Chips and pieces of a broken cutter must not fly out under the side walls of a router's guard. The guard travels over the panel, so whatever closes the gap has to give way and fall back.

Heights are measured down from the clamping line. The guard clamps your part between a bar 25 mm high and a strip 19 mm high, both centred on that line and 1,910 mm long. Six M4 screws on the line go through the strip and your part into the bar, 370 mm apart, the outer ones 30 mm from the ends. Panels lie with their underside at 234 mm; they are 16 to 80 mm thick. The table's bars, with their parked stop pins, begin at 242 mm and must not be touched. The guard passes at up to 750 mm/s, thousands of times a month. Two layers hang on each side of the machine, and I want a single part number for all four: 1,000 pieces a year.

A whole sheet would lift along its full length wherever it met a panel, so I slit it into flaps. The material is 1.7 mm rubber, which bends out of the way and drops back.

The sheet is 1,910 x 240 mm and ends 229 mm below the clamping line. That laps even a 16 mm panel by 11 mm and stays 13 mm above the stop pins. Twelve slits, 2 mm wide and 165 mm long, stand 159 mm apart. They end 64 mm below the clamping line, well above the top of an 80 mm panel.

The first slit is 0.7 of a pitch from one end. With the second layer turned end for end, its slits fall about 64 mm or more away from the first layer's, so no gap goes straight through. The six 4.5 mm screw holes are symmetrical and fit both ways round.

A laser cuts it flat, without a die.

The part in CadQuery (millimetres):

```python
"""Curtain. z runs up from the floor; the clamping line lies at z = 1149.3 (CURTAIN_BAR_Z)."""

import cadquery as cq

T10 = 9.53
INCH = 25.4
FRAME_ZS = (1162, 1365)
WALL_Z = 1130
CURTAIN_BAR_Z = FRAME_ZS[0] - INCH / 2
CURTAIN_XS = (-1180, 730)
CURTAIN_Z = 920
CURTAIN_T = 1.7


def spaced(first, last, count):
    return [first + (last - first) * k / (count - 1) for k in range(count)]


def make_curtain():
    top, flaps = WALL_Z + 30, 12
    width = CURTAIN_XS[1] - CURTAIN_XS[0]
    flap = width / flaps
    hole = 4.5
    return (
        cq.Workplane("XZ", origin=(0, T10, 0))
        .moveTo(sum(CURTAIN_XS) / 2, (CURTAIN_Z + top) / 2)
        .rect(width, top - CURTAIN_Z)
        .extrude(-CURTAIN_T)
        .pushPoints([(CURTAIN_XS[0] + (k + 0.7) * flap, CURTAIN_Z) for k in range(flaps)])
        .rect(2, 2 * (WALL_Z - 45 - CURTAIN_Z))
        .cutBlind(-CURTAIN_T)
        # Clearance holes
        .pushPoints([(x, CURTAIN_BAR_Z) for x in spaced(CURTAIN_XS[0] + 30, CURTAIN_XS[1] - 30, 6)])
        .circle(hole / 2)
        .cutBlind(-CURTAIN_T)
    )


result = make_curtain()
```
